A turbomolecular vacuum pump needs its outlet connection: the piece that joins the pump's aluminium base to the backing hose. We build 2,000 pumps a year, with one outlet each.

Measure everything from the flat port face on the base and the port's axis. The port is tapped G1/4, 18.5 mm deep, and continues inward as an 8.5 mm gas hole. Round its mouth is a recess 17.5 mm across and 1.5 mm deep, which holds a 13 × 2 mm O-ring.

The outer end is a KF16 flange: 30 mm across, rim 3 mm thick, back sloped at 15°, centring recess 17.2 mm across and 2.5 mm deep. Its clamp needs room behind it. A collar on the pump overhangs the port face by up to 11 mm, starting 23.5 mm above the axis. End within 32 mm of the face.

The hose may pull sideways on the flange with 200 N. Inside is air, nitrogen, argon or helium at up to 10 mbar, and nothing may leak.

The sideways pull of the hose and the room for the clamp set the proportions. I turn the stub from wrought 6061-T6, because a pore in a casting could leak through the wall.

The flange face stands 21 mm out. Its sloped back then begins 16.7 mm out, 5.7 mm beyond the collar, which leaves room for the clamp. More length would only add leverage.

The weakest section is the thread relief, 11.2 mm outside and 8.5 mm inside. There 200 N × 23.5 mm on a section modulus of 92 mm³ gives 51 MPa, about a fifth of the yield strength.

A 20 mm shoulder lands on metal round the 17.5 mm recess, so the O-ring is always squeezed from 2 to 1.5 mm.

A 7 mm hexagon socket, 8 mm deep at the inner end, tightens the stub. It measures 8.1 mm across corners, so the key passes through the 8.5 mm bore and the outside needs no flats. The price is a quarter less area for the gas over those 8 mm.

CAD program (build123d, mm):

```python
"""Foreline stub."""

from math import radians, tan
from build123d import *

G14 = (13.16, 1.337)
G14_NECK = 5.6
STUB_L = 21
STUB_R = 10
STUB_BORE = 8.5
KF_R, KF_RIM, KF_TAPER, KF_RECESS_R, KF_RECESS = 15, 3, 15, 8.6, 2.5  # ISO 2861, KF16
STUB_THREAD_L = 16
STUB_NECK_L = 2.5
STUB_KEY, STUB_KEY_L = 7, 8  # hexagon socket at the inner end of the stub


def outline(corners):
    """The face inside a list of corners."""
    with BuildSketch() as sketch:
        with BuildLine():
            Polyline([c[:2] for c in corners], close=True)
        make_face()
        for x, y, size in (c for c in corners if len(c) == 3):
            corner = sketch.vertices().sort_by_distance((x, y, 0))[0]
            (fillet if size > 0 else chamfer)(corner, abs(size))
    return sketch.face()


def turned(profile, mode=Mode.ADD):
    revolve(Plane.XZ * outline(profile), Axis.Z, mode=mode)


def hexagon(flats, z, high, mode=Mode.ADD):
    with BuildSketch(Plane.XY.offset(z)) as sketch:
        RegularPolygon(flats / 2, 6, major_radius=False)
    extrude(sketch.sketch, high, mode=mode)


STUB = [(STUB_BORE / 2, STUB_KEY_L - STUB_THREAD_L), (STUB_KEY / 2, STUB_KEY_L - STUB_THREAD_L), (STUB_KEY / 2, -STUB_THREAD_L),
        (G14[0] / 2, -STUB_THREAD_L, -0.9), (G14[0] / 2, -STUB_NECK_L), (G14_NECK, -STUB_NECK_L), (G14_NECK, 0), (STUB_R, 0),
        (STUB_R, STUB_L - KF_RIM - (KF_R - STUB_R) * tan(radians(KF_TAPER))), (KF_R, STUB_L - KF_RIM), (KF_R, STUB_L, -0.2),
        (KF_RECESS_R, STUB_L, -0.2), (KF_RECESS_R, STUB_L - KF_RECESS), (STUB_BORE / 2, STUB_L - KF_RECESS)]

with BuildPart() as stub:
    turned(STUB)
    hexagon(STUB_KEY, -STUB_THREAD_L, STUB_KEY_L, Mode.SUBTRACT)

result = stub.part
```
